- Lets an operator trim the speed of an air motor by hand, from full flow to nearly shut, in a quarter turn.
- Datum: the axis of a 5 mm air channel. Heights run outward along a bore that crosses it at right angles.
- The bore is 10 in diameter from -7.1 to 7.5, and wider beyond.
- A threaded sleeve closes it: inner end at 11.1, outer face at 21.5, bore 6.
- Oiled air at 6 bar. None may escape past the sleeve.
- The setting must hold under vibration, and be visible from outside.
- Tight shut-off isn't needed; a valve upstream does that.
- 300 a year.

A quarter turn from open to shut points to a plug with a cross hole. I turn it from free-cutting brass, which doesn't rust in damp air and slides easily in its bore. The plug is 9.95 in diameter and reaches from -7 to 11. Its hole is 5, the same as the channel, so it takes nothing from the flow when open.

An O-ring groove, 2 wide, starts at 5. It lies beyond the hole's edge at 2.5 and inside the straight bore, so it seals the way out. Its friction also holds the setting.

Air pushes the plug outward with 0.6 × 78.5 = 47 N. The shoulder at 11 takes this against the sleeve. From there a 5.92 spindle runs through the sleeve and ends flush at 21.5, where it can't be knocked. Its screwdriver slot is cut parallel to the cross hole and so shows how far the throttle is open.

CAD program (build123d, mm):

```python
"""Throttle. A plug cock, turned with a screwdriver; its origin is the middle of the cross hole."""

import math
from build123d import *

RUN = 0.05
SLIP = 0.08
EDGE = 0.3
LEAD = 0.5
SEAL_DEEP = 1.25
SEAL_W = 2
AIR_D = 5
THROTTLE_SEAT_R = 18.5
THROTTLE_HEAD_T = 3
SPINDLE_D = 6
THROTTLE_D = 10
THROTTLE_ABOVE = 7
THROTTLE_BELOW = 11
THROTTLE_SLOT = (1.5, 1.5)


def half_section(points):
    """A half section in the XZ plane from (diameter, z) corners; a third number chamfers that corner."""
    with BuildSketch(Plane.XZ) as sketch:
        with BuildLine():
            Polyline([(d / 2, z) for d, z in chamfered(points)], close=True)
        make_face()
    return sketch.sketch


def chamfered(points):
    """The corners of a closed section, each chamfer as its two ends."""
    corners = []
    for before, (d, z, *size), after in zip(points[-1:] + points[:-1], points, points[1:] + points[:1]):
        for other in (before, after) if size else ():
            share = size[0] / math.hypot((other[0] - d) / 2, other[1] - z)
            corners.append((d + share * (other[0] - d), z + share * (other[1] - z)))
        if not size:
            corners.append((d, z))
    return corners


def groove_section(z, width, root, mouth):
    """A square groove that starts at z, from the diameter of its mouth to that of its root."""
    return half_section([(root, z), (mouth, z), (mouth, z + width), (root, z + width)])


def polar(r, angle):
    return r * math.cos(math.radians(angle)), r * math.sin(math.radians(angle))


def radial(angle, r, z):
    """A place at radius r whose Z points away from the axis and whose X points along it."""
    return Plane((*polar(r, angle), z), x_dir=(0, 0, 1), z_dir=(*polar(1, angle), 0)).location


DOWN = (Align.CENTER, Align.CENTER, Align.MAX)
SPINDLE_Z = THROTTLE_SEAT_R + THROTTLE_HEAD_T
THROTTLE_SECTION = [(0, -THROTTLE_ABOVE), (THROTTLE_D - RUN, -THROTTLE_ABOVE, LEAD), (THROTTLE_D - RUN, THROTTLE_BELOW, EDGE),
                    (SPINDLE_D - SLIP, THROTTLE_BELOW), (SPINDLE_D - SLIP, SPINDLE_Z, EDGE), (0, SPINDLE_Z)]
THROTTLE_GROOVE = (AIR_D, SEAL_W, THROTTLE_D - 2 * SEAL_DEEP, THROTTLE_D)

with BuildPart() as throttle:
    revolve(half_section(THROTTLE_SECTION), Axis.Z)
    revolve(groove_section(*THROTTLE_GROOVE), Axis.Z, mode=Mode.SUBTRACT)
    with Locations(radial(0, 0, 0)):
        Hole(AIR_D / 2)
    with Locations((0, 0, SPINDLE_Z)):
        Box(THROTTLE_D, *THROTTLE_SLOT, align=DOWN, mode=Mode.SUBTRACT)

result = throttle.part
```
